- Tray of a table game: a finger top spins in it and knocks eight loose 10 mm balls into scoring places.
- At least ten places, in an easy and a hard grade. Scored balls stay put with the tray tipped 5°.
- Loose balls return to the middle by gravity, on a table up to 1° out of level.
- The top stands on the middle of the floor. From that point up: tip radius 7 mm, striking corners 9.5 mm off its axis, a 37 mm disc from 17.5 to 31.5 mm, overall length 67 mm.
- Balls leave the top at about 2 m/s and should not fly out.
- A thumb presses down on the rim with 100 N, anywhere.
- Room: 250 x 250 mm. Mass: 680 g at most.
- Natural material, coating to EN 71-3, heated and damp rooms.
- 20,000 a year.

Gravity has to bring the balls back, so the floor is a sphere of 540 mm radius; 1° of table slope moves its low point only 9.4 mm. To return fast balls low, the floor runs into a 6 mm half-round cove that ends level under the lip. The lip is 2.6 mm thick at its edge and needs a load test.

Eight dimples, 13 mm wide, are the easy places. The hard ones are four 28 mm pockets behind 12 mm tunnels. Each tunnel ends 5.2 mm over the pocket's floor, more than a ball's radius, so balls can't roll back. Its 17° fall lets the drill enter from inside the dish and pass under the lip.

Corner lobes hold the pockets within 220 mm; a round board would need about 275.

I make it from a 30 mm maple panel. Floor, cove and lip are turned in one chucking, so the track has no step. The rest is routed and drilled, then sanded and varnished.

CAD program (FreeCAD, mm):

```python
"""Board. The origin is in the middle of its underside, 8 mm below the point that the top stands on."""

import math
import FreeCAD as App
import Part
from FreeCAD import Vector

BOARD_WIDTH = 220
BOARD_HEIGHT = 30
SIDE_R = 150  # bulge of each side
WAIST_R = 80  # hollow between a side and a corner lobe
LOBE_R = 18
LOBE_PITCH = 175
EDGE_R = 3  # upper and lower edge
CORNERS = 4
DIAGONAL = 45
DISH_D = 176  # at the lip
DISH_DEPTH = 22  # at the middle, under the top and the balls
FLOOR_R = 540  # the floor is spherical, so that the balls roll back to the middle
COVE_R = 6  # a half round that ends level under the lip, so that a fast ball comes back low over the floor
LIP_R = 1
LIP_UNDER_R = 0.5
DIMPLES = 8
DIMPLE_CIRCLE = 146
DIMPLE_START = 180 / DIMPLES  # half a pitch off the diagonals
DIMPLE_R = 8
DIMPLE_DEPTH = 3.3
POCKET_D = 28
POCKET_PITCH = 163
POCKET_DEPTH = 25  # 5 under the tunnel's sill, so that a ball can't roll back
POCKET_CHAMFER = 0.3
TUNNEL_D = 12  # one toward each corner
TUNNEL_EXIT_Z = 16.5  # its axis, at the pocket's wall
TUNNEL_SLOPE = 17  # it falls toward the pocket; its drill passes over the opposite rim and clears the lip
TUNNEL_LEAD = 18  # drilled from this far before the exit
TUNNEL_OVERRUN = 8  # to this far beyond it
FLOOR_CENTRE = Vector(0, 0, BOARD_HEIGHT - DISH_DEPTH + FLOOR_R)


def over_floor(x, gap=0):
    """Height of a point that lies x from the board's axis and gap off the floor."""
    return FLOOR_CENTRE.z - math.sqrt((FLOOR_R - gap) ** 2 - x**2)


COVE_X = DISH_D / 2 + LIP_UNDER_R
COVE_Z = over_floor(COVE_X, COVE_R)
FLOOR_EDGE = COVE_X * FLOOR_R / (FLOOR_R - COVE_R)
LIP_Z = COVE_Z + COVE_R
DIMPLE_Z = over_floor(DIMPLE_CIRCLE / 2, DIMPLE_R - DIMPLE_DEPTH)
POCKET_X = POCKET_PITCH / math.sqrt(2)
TUNNEL_EXIT_X = POCKET_X - POCKET_D / 2


def radius_arc(start, end, radius):
    """Arc in the XY plane that bulges to the left of its chord, or to the right if radius is negative."""
    chord = end - start
    sagitta = abs(radius) - math.sqrt(radius**2 - (chord.Length / 2) ** 2)
    left = Vector(-chord.y, chord.x, 0).normalize()
    middle = (start + end) * 0.5 + left * math.copysign(sagitta, radius)
    return Part.Arc(start, middle, end).toShape()


def board_outline():
    side_x = BOARD_WIDTH / 2 - SIDE_R  # centre of the right side's arc
    lobe = LOBE_PITCH / 2

    # the waist's centre, from its distances to the centres of the side and the lobe
    to_side = SIDE_R + WAIST_R
    to_lobe = LOBE_R + WAIST_R
    span = math.hypot(lobe - side_x, lobe)
    angle = math.atan2(lobe, lobe - side_x) - math.acos(
        (to_side**2 + span**2 - to_lobe**2) / (2 * to_side * span)
    )
    waist_x = side_x + to_side * math.cos(angle)
    waist_y = to_side * math.sin(angle)

    # where the waist meets the side and the lobe
    sx = side_x + SIDE_R * math.cos(angle)
    sy = SIDE_R * math.sin(angle)
    lx = lobe + (waist_x - lobe) * LOBE_R / to_lobe
    ly = lobe + (waist_y - lobe) * LOBE_R / to_lobe

    arcs = [
        (sx, sy, -SIDE_R),
        (lx, ly, WAIST_R),
        (ly, lx, -LOBE_R),
        (sy, sx, WAIST_R),
    ]
    edges = []
    start = Vector(sx, -sy, 0)
    for c, s in [(1, 0), (0, 1), (-1, 0), (0, -1)]:  # quarter turns
        for x, y, radius in arcs:
            end = Vector(c * x - s * y, s * x + c * y, 0)
            edges.append(radius_arc(start, end, radius))
            start = end
    return Part.Wire(edges)


board = Part.Face(board_outline()).extrude(Vector(0, 0, BOARD_HEIGHT))
flat_faces = [f for f in board.Faces if isinstance(f.Surface, Part.Plane)]
board = board.makeFillet(EDGE_R, [e for f in flat_faces for e in f.Edges])

floor = Part.Arc(
    Vector(0, 0, over_floor(0)),
    Vector(FLOOR_EDGE / 2, 0, over_floor(FLOOR_EDGE / 2)),
    Vector(FLOOR_EDGE, 0, over_floor(FLOOR_EDGE)),
).toShape()
cove = Part.Arc(
    Vector(FLOOR_EDGE, 0, over_floor(FLOOR_EDGE)),
    Vector(COVE_X + COVE_R, 0, COVE_Z),
    Vector(COVE_X, 0, LIP_Z),
).toShape()
lip_offset = LIP_UNDER_R * math.sqrt(0.5)
lip_under = Part.Arc(
    Vector(COVE_X, 0, LIP_Z),
    Vector(COVE_X - lip_offset, 0, LIP_Z + LIP_UNDER_R - lip_offset),
    Vector(DISH_D / 2, 0, LIP_Z + LIP_UNDER_R),
).toShape()
sides = Part.makePolygon([
    Vector(DISH_D / 2, 0, LIP_Z + LIP_UNDER_R),
    Vector(DISH_D / 2, 0, BOARD_HEIGHT),
    Vector(0, 0, BOARD_HEIGHT),
    Vector(0, 0, over_floor(0)),
])
profile = Part.Wire([floor, cove, lip_under] + sides.Edges)
dish = Part.Face(profile).revolve(Vector(0, 0, 0), Vector(0, 0, 1), 360)
board = board.cut(dish)
top_centre = Vector(0, 0, BOARD_HEIGHT)
lip = [e for e in board.Edges if e.CenterOfMass.distanceToPoint(top_centre) < 0.01]
board = board.makeFillet(LIP_R, lip)

dimples = []
for i in range(DIMPLES):
    angle = math.radians(DIMPLE_START + i * 360 / DIMPLES)
    centre = Vector(
        DIMPLE_CIRCLE / 2 * math.cos(angle), DIMPLE_CIRCLE / 2 * math.sin(angle), DIMPLE_Z
    )
    dimples.append(Part.makeSphere(DIMPLE_R, centre))
board = board.cut(dimples)

# pockets
for x in (-POCKET_PITCH / 2, POCKET_PITCH / 2):
    for y in (-POCKET_PITCH / 2, POCKET_PITCH / 2):
        bore = Part.makeCylinder(
            POCKET_D / 2, POCKET_DEPTH, Vector(x, y, BOARD_HEIGHT - POCKET_DEPTH)
        )
        chamfer = Part.makeCone(
            POCKET_D / 2,
            POCKET_D / 2 + POCKET_CHAMFER,
            POCKET_CHAMFER,
            Vector(x, y, BOARD_HEIGHT - POCKET_CHAMFER),
        )
        board = board.cut(bore.fuse(chamfer))

# tunnels
slope = math.radians(TUNNEL_SLOPE)
down = Vector(math.cos(slope), 0, -math.sin(slope))
tunnel = Part.makeCylinder(
    TUNNEL_D / 2,
    TUNNEL_LEAD + TUNNEL_OVERRUN,
    Vector(TUNNEL_EXIT_X, 0, TUNNEL_EXIT_Z) - down * TUNNEL_LEAD,
    down,
)
for corner in range(CORNERS):
    board = board.cut(
        tunnel.rotated(Vector(0, 0, 0), Vector(0, 0, 1), DIAGONAL + corner * 360 / CORNERS)
    )

result = board
Part.show(result)
```
